One plate design closes both ends of a quadcopter's body, a cylinder 300 mm across without its ribs, and ties four arm roots together. From the centre, the arms lie at 0, 90, 180 and 270 degrees. Each root is 70 mm wide out to radius 167 mm, and has M4 threads 131 mm out at 22 mm to each side and 159 mm out at 26 mm to each side; it pulls with up to 260 N in the plate's plane. The plate also meets M4 screws at ±66, ±66 mm and at radius 95 mm, 20 degrees either side of each arm; 9 mm damper necks at radius 93 mm and M4 stand screws, needing threads, at radius 112 mm, all on the arm lines; and a 4 mm peg at radius 144.5 mm, 225 degrees. Hands and cables pass through it. Yearly need: 24.

The main load lies in the plane of the plate, so thin sheet will do. Four screws share 260 N; on 4 x 1.5 mm of hole wall each, that is 11 MPa. I use 1.5 mm 6061-T6, laser cut and anodised.

The outline is a 300 mm disc with four 70 mm wide ears out to radius 167 mm, which lie on the roots. A 166 mm opening passes hands, and four windows between radius 108 and 139 mm pass leads near the rim. The bands left between the windows are 66 mm wide and run straight from root to ring, where the pull goes.

The sheet is too thin for a useful M4 thread, so the four stand screws get clinch nuts in reamed 5.4 mm holes. Every other M4 position, and the peg, has a 4.5 mm hole.

Hands and cables rub on the outline, opening and windows, so these edges are chamfered 0.3 mm on both faces.

The part in build123d (millimetres):

```python
"""Bulkhead. Hands and leads pass its outline, its opening and its windows, so these are broken on both faces."""

import math
from build123d import *

M4 = 4.5
SHEET = 1.5
EDGE_BREAK = 0.3  # on the cut edges of pieces that are too large for the tumbler
LUG_W = 70
LUG_OUT = 167
ROOT_INNER, ROOT_OUTER = (131, 22), (159, 26)  # screws into an arm root
BODY_R = 150
OPENING_R, BULKHEAD_WINDOW = 83, (108, 139)
CLINCH_R, CLINCH_HOLE = 112, 5.4
PEG_R = 144.5
PEG_TURN = 225
CRADLE_SCREW = (95, 20)
BOARD_SCREW = 66
MOUNT_R = 93
MOUNT_NECK = 9


def polar(radius, angle):
    return radius * math.cos(math.radians(angle)), radius * math.sin(math.radians(angle))


def four_ways(x, y):
    """A point and its mirror images in both axes."""
    return sorted({(round(i * x, 3) + 0, round(j * y, 3) + 0) for i in (1, -1) for j in (1, -1)})


def mirrored(radius, angles):
    return [p for a in angles for p in four_ways(*polar(radius, a))]


def both_sides(x, y):
    return [(x, y), (x, -y)]


CLINCH_NUTS = [polar(CLINCH_R, 90 * k) for k in range(4)]
MOUNTS = [polar(MOUNT_R, 90 * k) for k in range(4)]


def windows(radii, spoke, count, corner, first=0):
    """The openings between the spokes of a wheel."""
    with BuildSketch() as openings:
        Circle(radii[1])
        Circle(radii[0], mode=Mode.SUBTRACT)
        with PolarLocations(radii[1], count, first):
            Rectangle(2 * radii[1], spoke, mode=Mode.SUBTRACT)
        corners = [v for v in openings.vertices() if any(abs(abs(Vector(v).dot(Vector(*polar(1, first + 90 + 360 / count * k)))) - spoke / 2) < 1e-4 for k in range(count))]
        fillet(corners, corner)
    return openings.sketch


def ears(inner):
    """The four tabs that lie on the lugs."""
    with BuildSketch() as tabs:
        with PolarLocations(0, 2, angular_range=180):
            Rectangle(3 * LUG_OUT, LUG_W)
        Circle(LUG_OUT, mode=Mode.INTERSECT)
        Circle(inner, mode=Mode.SUBTRACT)
        with PolarLocations(0, 4):
            with Locations(*both_sides(*ROOT_OUTER)):
                Circle(M4 / 2, mode=Mode.SUBTRACT)
    return tabs.sketch


def bulkhead_blank():
    tabs, openings = ears(BODY_R - 5), windows(BULKHEAD_WINDOW, LUG_W - 4, 4, 8)
    with BuildPart() as plate:
        with BuildSketch():
            Circle(BODY_R)
            add(tabs)
            Circle(OPENING_R, mode=Mode.SUBTRACT)
            add(openings, mode=Mode.SUBTRACT)
            with PolarLocations(0, 4):
                with Locations(*both_sides(*ROOT_INNER), (BOARD_SCREW, BOARD_SCREW)):
                    Circle(M4 / 2, mode=Mode.SUBTRACT)
            with Locations(*mirrored(CRADLE_SCREW[0], (CRADLE_SCREW[1], 90 - CRADLE_SCREW[1])), polar(PEG_R, PEG_TURN)):
                Circle(M4 / 2, mode=Mode.SUBTRACT)
            with Locations(*CLINCH_NUTS):
                Circle(CLINCH_HOLE / 2, mode=Mode.SUBTRACT)
            with Locations(*MOUNTS):
                Circle(MOUNT_NECK / 2, mode=Mode.SUBTRACT)
        extrude(amount=SHEET)
    return plate.part


blank = bulkhead_blank()
with BuildPart() as plate:
    add(blank)
    chamfer([edge for face in plate.faces().filter_by(Axis.Z) for wire in face.wires() if wire.length > OPENING_R for edge in wire.edges()], EDGE_BREAK)

result = plate.part
```
